- Guides a hammer's steel body sideways in its welded case. The body floats a little along the chisel's axis and is lowered into the case from above.
- Seat: a groove across the body's side, 90.5 mm high, 6 mm deep and 208 mm long at its floor. Midway in the floor are two M8 threads, 70 mm apart along the groove and 16 mm deep.
- From the groove's floor to the case's wall: 21 mm nominal. Welding moves the wall, so 0 to 4 mm of shims go under the pad, 2 mm as a rule.
- Wanted play against the wall: 0.5 mm.
- Load: 10 kN at the chisel's tip, 1,020 mm below the lower pads. With the upper pads 1,145 mm higher, a lower pad takes 19 kN.
- The pad should be able to lose 6 mm before metal touches the wall.
- Dust, grease and oil; shocks at 490 a minute.
- 160 a year.

A sliding pad that spares the case's wall is best made of plastic. Acetal slides well, shrugs off oil and is cut from plate without a mould.

The pad is 150 × 90 mm, which fits the groove with 0.5 mm to spare in height. Its thickness follows from the gap: 21 less 2 of shims less 0.5 of play is 18.5 mm. With chamfers and screw wells taken off, about 11,200 mm² bears on the wall, so 19 kN is 1.7 MPa.

Two M8 countersunk screws hold it, 70 mm apart. Each head lies at the bottom of a 22 mm well, 7 mm below the face, so 6 mm can wear away and still leave 1 mm over the steel.

The two long edges are chamfered by 5 mm. They lead the pad past the case's rim as the body goes down.

The model, in build123d:

```python
"""Side wear pad, lying on its back: z = 0 rests on the shims, z points to the case's wall, and y points up along the chisel's axis."""

from build123d import *

CLEARANCE = {3: 3.4, 4: 4.5, 5: 5.5, 6: 6.6, 8: 9, 10: 11, 12: 13, 16: 17.5, 20: 22, 24: 26, 30: 32}
CASE_W = 260
CASE_D = 330
CASE_T = 15
BODY = (200, 220)
PAD = (150, 90)
PAD_SCREWS = 70
PAD_PLAY = 0.5
PAD_SEAT, PAD_SINK, PAD_LEAD, SEAM_RELIEF = (90.5, 6), 7, 5, (30, 4)  # a pad lies in a groove, and may wear 6 mm; the end pads bridge the case's seam
SHIM_T, SHIMS = 1, 2  # the welded case is measured, and each pad gets none to four shims: that takes up 2 mm either way at each wall
SIDE_PAD_T, END_PAD_T = [(case - body) / 2 - CASE_T - PAD_PLAY + PAD_SEAT[1] - SHIMS * SHIM_T for case, body in zip((CASE_W, CASE_D), BODY)]
UP, DOWN = (Align.CENTER, Align.CENTER, Align.MIN), (Align.CENTER, Align.CENTER, Align.MAX)
COUNTERSINK, PAD_WELL = 20, (22, PAD_SINK - 1)  # an ISO 10642 M8 head lies 1 mm under the well's floor
thickness = SIDE_PAD_T
relieved = False

with BuildPart() as pad:
    Box(*PAD, thickness, align=UP)
    chamfer(pad.edges().filter_by(Axis.X).group_by(Axis.Z)[-1], PAD_LEAD)
    with Locations([(side * PAD_SCREWS / 2, 0, thickness - PAD_WELL[1]) for side in (-1, 1)]):
        Cylinder(PAD_WELL[0] / 2, PAD_WELL[1], align=UP, mode=Mode.SUBTRACT)
        CounterSinkHole(CLEARANCE[8] / 2, COUNTERSINK / 2, counter_sink_angle=90)
    if relieved:
        with Locations((0, 0, thickness)):
            Box(SEAM_RELIEF[0], PAD[1], SEAM_RELIEF[1], align=DOWN, mode=Mode.SUBTRACT)

result = pad.part
```
